In a drone's camera gimbal one part joins the vertical motor to the roll motor. We need 60 a year.

Both motors are 40 mm across and 19 mm long, with 8 mm hollow shafts. The vertical motor's turning face looks down, 66.5 mm above the roll axis, and has four M3 threads on a 20 mm circle. The roll motor lies level behind the vertical axis. Its fixed face looks backward, 68.5 mm behind that axis, with four M3 threads on a 25 mm circle.

Cables come down the vertical shaft and must reach the rear end of the roll shaft. Rubber bushes for 9 mm holes are at hand. An M3 screw in the part must meet a fixed stop above it, at radius 22.5 to 27.5 mm. A 6 mm post with an M3 thread must meet the edges of the next link, 40 mm wide and centred on the roll axis, at 42° either way.

It carries 0.4 kg, centred on the vertical axis, at up to 5 g.

Two motor faces at a right angle call for an angle bracket. I laser-cut it from 2.5 mm 5052-H32, bend it once with a 2.5 mm inside radius, and anodise it. It is as wide as the motors, 40 mm, with round ends that follow them.

At 5 g the load is 20 N, acting 68 mm from the upright leg, or 1.36 N m. The weakest place is beside the cable hole, where 31 mm of width remains: 1,360 / 32.3 = 42 MPa.

Each leg has a 9 mm hole on its motor's axis. A third one, 48 mm above the roll axis, takes the cables out through the upright leg clear of the roll motor, so they can turn down behind it and enter the shaft.

The yaw stop's screw sits at radius 26 mm, within the fixed stop's width. The post's place follows from its angle: (20 + 3) / cos 42° = 31 mm above the roll axis.

The model, in FreeCAD:

```python
"""Yaw link, drawn upside down: Z points down from the level leg's underside, 64 mm above the roll axis, and X points forward from the vertical axis."""

import math
import FreeCAD as App
import Part
from FreeCAD import Vector

X = Vector(1, 0, 0)
Z = Vector(0, 0, 1)
M3_CLEAR = 3.4
SPACER_D = 6
SERVO_D = 40
SERVO_H = 19
SERVO_BASE_PCD = 25
SERVO_ROTOR_PCD = 20
LINK_T = 2.5
LINK_BEND = 2.5
LINK_CABLE_HOLE = 9
YAW_LINK_Z = 64
ROLL_LINK_X = -47
YAW_CABLE_Z = 48
STOP_R = 26
ROLL_RANGE = (-40, 40)
OVERTRAVEL = 2
ROLL_STOP_R = (SERVO_D + SPACER_D) / 2 / math.cos(math.radians(ROLL_RANGE[1] + OVERTRAVEL))
YAW_LINK_X = ROLL_LINK_X - LINK_T - SERVO_H


def turned(x, y, degrees):
    a = math.radians(degrees)
    return x * math.cos(a) - y * math.sin(a), x * math.sin(a) + y * math.cos(a)


def ring_of(radius, count, start=0):
    return [turned(radius, 0, start + k * 360 / count) for k in range(count)]


def bent(x, z, thickness, radius):
    """The section of a sheet that runs from the origin to x along its inner face, and is bent up there to z."""
    cx, cz = x + radius, radius
    inner = radius * math.sqrt(0.5)
    outer = (radius + thickness) * math.sqrt(0.5)
    a, b = Vector(0, 0, 0), Vector(cx, 0, 0)
    c, d = Vector(x, 0, cz), Vector(x, 0, z)
    e, f = Vector(x - thickness, 0, z), Vector(x - thickness, 0, cz)
    g, h = Vector(cx, 0, -thickness), Vector(0, 0, -thickness)
    curves = [
        Part.LineSegment(a, b),
        Part.Arc(b, Vector(cx - inner, 0, cz - inner), c),
        Part.LineSegment(c, d),
        Part.LineSegment(d, e),
        Part.LineSegment(e, f),
        Part.Arc(f, Vector(cx - outer, 0, cz - outer), g),
        Part.LineSegment(g, h),
        Part.LineSegment(h, a),
    ]
    return Part.Face(Part.Wire([curve.toShape() for curve in curves]))


def leg_end(radius, thickness):
    """The half disc that rounds off a leg, around its motor's axis."""
    low, high = Vector(0, -radius, 0), Vector(0, radius, 0)
    arc = Part.Arc(low, Vector(radius, 0, 0), high).toShape()
    line = Part.LineSegment(high, low).toShape()
    return Part.Face(Part.Wire([arc, line])).extrude(Vector(0, 0, -thickness))


def bore(d, depth, x=0, y=0):
    return Part.makeCylinder(d / 2, depth, Vector(x, y, -depth))


SERVO_BASE_HOLES, SERVO_ROTOR_HOLES = ring_of(SERVO_BASE_PCD / 2, 4, 45), ring_of(SERVO_ROTOR_PCD / 2, 4, 45)
ROLL_STOP = (-ROLL_STOP_R, 0)
YAW_LEGS = [(-YAW_LINK_X, [*SERVO_ROTOR_HOLES, (-STOP_R, 0)], None), (YAW_LINK_Z, [*SERVO_BASE_HOLES, ROLL_STOP], YAW_CABLE_Z)]


def second_leg(legs):
    """On the inner face of a link's second leg, at its motor's axis."""
    return App.Placement(Vector(-legs[0][0], 0, legs[1][0]), App.Rotation(Z, Vector(0, -1, 0), X, "ZXY"))


legs = YAW_LEGS

section = bent(-legs[0][0], legs[1][0], LINK_T, LINK_BEND)
section.translate(Vector(0, -SERVO_D / 2, 0))
sheet = section.extrude(Vector(0, SERVO_D, 0))

ends = []
bores = []
for place, (_, holes, cable_hole) in zip((App.Placement(), second_leg(legs)), legs):
    ends.append(leg_end(SERVO_D / 2, LINK_T).transformed(place.toMatrix()))
    leg_bores = [bore(LINK_CABLE_HOLE, LINK_T)]
    leg_bores += [bore(M3_CLEAR, LINK_T, x, y) for x, y in holes]
    if cable_hole:
        leg_bores.append(bore(LINK_CABLE_HOLE, LINK_T, -cable_hole))
    bores += [b.transformed(place.toMatrix()) for b in leg_bores]

result = sheet.multiFuse(ends).removeSplitter().cut(bores)
Part.show(result)
```
